Sample tube for 0.5 ml, frozen in nitrogen vapour and seen through; 9.6 million a year. Datum: the code face underneath, z 0.
- Rack cell: 8.25 mm square at z 15, narrowing downward at 0.5° a side. Four pointed keys, 0.9 mm wide, stand at mid-wall, 6.6 mm apart at z 4.7, with tops rising outward at 45°. The tube rests on them, must find its way between them from any angle, and must not turn at 70 N mm.
- A black foot, 6.2 mm across, is moulded on up to z 1.4, at least 0.7 mm thick in the middle.
- Cap: 7.2 mm plug, tip at z 19.65, with a 0.05 ml hollow. Two-start right-hand grooves, 1.75 mm pitch, 0.35 mm deep, end at z 25.
- Soft seal, 7.2 to 8.4 mm across, 1.2 mm thick, free face at z 25.95; wants 15 to 25% squeeze.
- Neighbours at 9 mm pitch. Mouth at least 6 mm clear.

Clear medical PP suits the sample, and the quantity calls for a many-cavity mould with unscrewing cores. Walls are mostly 0.6 to 0.75 mm.

The rim is at z 26.2, which squeezes the seal 0.25 mm, or 21%. The thread zone is drawn as its 7.2 mm root bore, and the ridges, 0.3 mm high, are called up as a thread. They start 1.4 mm below the rim, so the seal is tight 0.2 mm before they reach the grooves' ends. Below lies a 6.6 mm bore with slight draft. Up to the plug's tip the tube holds 0.54 ml, and with the plug's hollow 0.59 ml, enough for 0.545 ml of ice.

A 45° shoulder lands on the keys. Eight pointed ribs around the foot mean at most 22.5° of turning to drop in. Two neighbours are 1 mm longer, so a single rib meets a key first and the tube cannot balance on opposite ones. The V floor gathers the last of the sample.

CAD program (OpenSCAD, mm):

```openscad
// Tube.

$fn = 96;

DRAFT = 1;
FINE_DRAFT = 0.5;
SLOPE = tan(DRAFT);
FINE_SLOPE = tan(FINE_DRAFT);
GAP = 0.25;  // height of the step below the thread zone; the cap's grooves also run this far past the plug's tip
PLAY = 0.1;  // the ribs are rooted this deep inside the foot
POINT = 55;  // slope of the ribs' chisel points
NEAR = 0.05;
PITCH = 9;
POST_D = 2.4;
SEAT_Z = 5.8;
KEY_R = (PITCH - POST_D) / 2;
TUBE_Z = 1.1;
TUBE_H = 26.2;
TUBE_D = 8.6;
COLLAR_D = 8.45;
BARREL_D = 8.1;
BORE_D = 6.6;
TUBE_WALL = 0.7;
FOOT_D = 6.3;
TIP_D = 1.8;
TIP_Z = 0.7;
V_Z = 2.5;  // top of the V floor
BLEND = 0.5;
SHOULDER_Z = SEAT_Z - TUBE_Z - (KEY_R - FOOT_D / 2);  // from here the shoulder rises at 45 degrees
FOOT_RIBS = 8;  // pointed ribs turn the tube in between the keys
FOOT_RIB = 0.7;
FOOT_RIB_D = 7.6;
RIB_STAGGER = 1;
CODE_D = 6.2;
CODE_H = 1.4;
CODE_SEAT_D = 4.4;
THREAD_D = 7.2;
THREAD_PITCH = 1.75;
STARTS = 2;
LEAD = THREAD_PITCH * STARTS;
MOUTH_D = 7.4;    // the mouth flares to lead the plug in,
PLUG_ROOM = 0.6;  // and runs on past its tip
PLUG_L = 7.5;
GROOVE_TURNS = 1.6;
RUN_OUT = 0.2;
SEAL_H = 1.2;
SQUEEZE = 0.25;
COLLAR_L = PLUG_L + GAP - GROOVE_TURNS * LEAD;  // plain plug above the grooves
THREAD_START = COLLAR_L - SEAL_H + SQUEEZE + RUN_OUT;  // the seal is tight before the ridges reach the grooves' ends
MOUTH_L = PLUG_L - SEAL_H + SQUEEZE + PLUG_ROOM;

function unit(v) = v / norm(v);

// The arc of radius r that rounds corner b between its neighbours a and c.
function fillet(a, b, c, r, steps = 12) =
    let (
        u = unit(a - b),
        v = unit(c - b),
        half = acos(u * v) / 2,
        centre = b + unit(u + v) * r / sin(half),
        start = b + u * r / tan(half) - centre,
        from = atan2(start.y, start.x),
        turn = sign(cross(b - a, c - b)) * (180 - 2 * half)
    )
    [for (i = [0 : steps]) centre + r * [cos(from + turn * i / steps), sin(from + turn * i / steps)]];

// A rib that reaches outward from radius r and runs up from height z by length.
// Its end at z is a chisel point, whose edge rises outward at 45 degrees.
module pointed_rib(width, length, r, z, reach) {
    point = width / 2 * tan(POINT);
    root = width / 2 + length * SLOPE;
    // the profile leans outward by the draft, and is swept outward and up at 45 degrees
    multmatrix([
        [0, sin(DRAFT), 1, r],
        [1, 0,          0, 0],
        [0, cos(DRAFT), 1, z],
        [0, 0,          0, 1]
    ])
        linear_extrude(height = reach)
            polygon([[0, 0], [width / 2, point], [root, length], [-root, length], [-width / 2, point]]);
}

mouth_z = TUBE_H - MOUTH_L;
floor_z = TIP_Z + TUBE_WALL;
rib_r = CODE_D / 2 - PLAY;
narrowing = (mouth_z - SHOULDER_Z) * FINE_SLOPE;
barrel_r = BARREL_D / 2 - narrowing;
bore_r = BORE_D / 2 - narrowing;
well_r = FOOT_D / 2 - TUBE_WALL;
well_z = SHOULDER_Z + TUBE_WALL * tan(45 / 2);

// tip, foot, shoulder, barrel and collar; then mouth, bore and V floor
wall = [
    [0, TIP_Z],
    [TIP_D / 2, TIP_Z],
    [CODE_SEAT_D / 2, CODE_H],
    [CODE_D / 2, CODE_H],
    [FOOT_D / 2, SHOULDER_Z],
    [barrel_r, SHOULDER_Z + barrel_r - FOOT_D / 2],
    [BARREL_D / 2, mouth_z - 2 * TUBE_WALL],
    [COLLAR_D / 2, mouth_z - GAP],
    [TUBE_D / 2, TUBE_H],
    [MOUTH_D / 2, TUBE_H],
    [THREAD_D / 2, TUBE_H - THREAD_START],
    [THREAD_D / 2, mouth_z],
    [BORE_D / 2, mouth_z - GAP],
    [bore_r, well_z + bore_r - well_r],
    [well_r, well_z],
    [CODE_D / 2 - TUBE_WALL, V_Z],
    [(TIP_D - TUBE_WALL) / 2, floor_z],
    [0, floor_z]
];

module tube() {
    rotate_extrude()
        polygon([
            for (i = [0 : len(wall) - 1])
                each (wall[i].y > CODE_H + NEAR && wall[i].y < TUBE_H / 2
                    ? fillet(wall[i - 1], wall[i], wall[i + 1], BLEND)
                    : [wall[i]])
        ]);
    for (n = [0 : FOOT_RIBS - 1]) {  // two neighbours are longer, so that one rib alone meets a key first
        tip_z = CODE_H + (n > 1 ? RIB_STAGGER : 0);
        rotate([0, 0, (n + 0.5) * 360 / FOOT_RIBS])
            pointed_rib(FOOT_RIB, SHOULDER_Z - tip_z, rib_r, tip_z, FOOT_RIB_D / 2 - rib_r);
    }
}

tube();
```
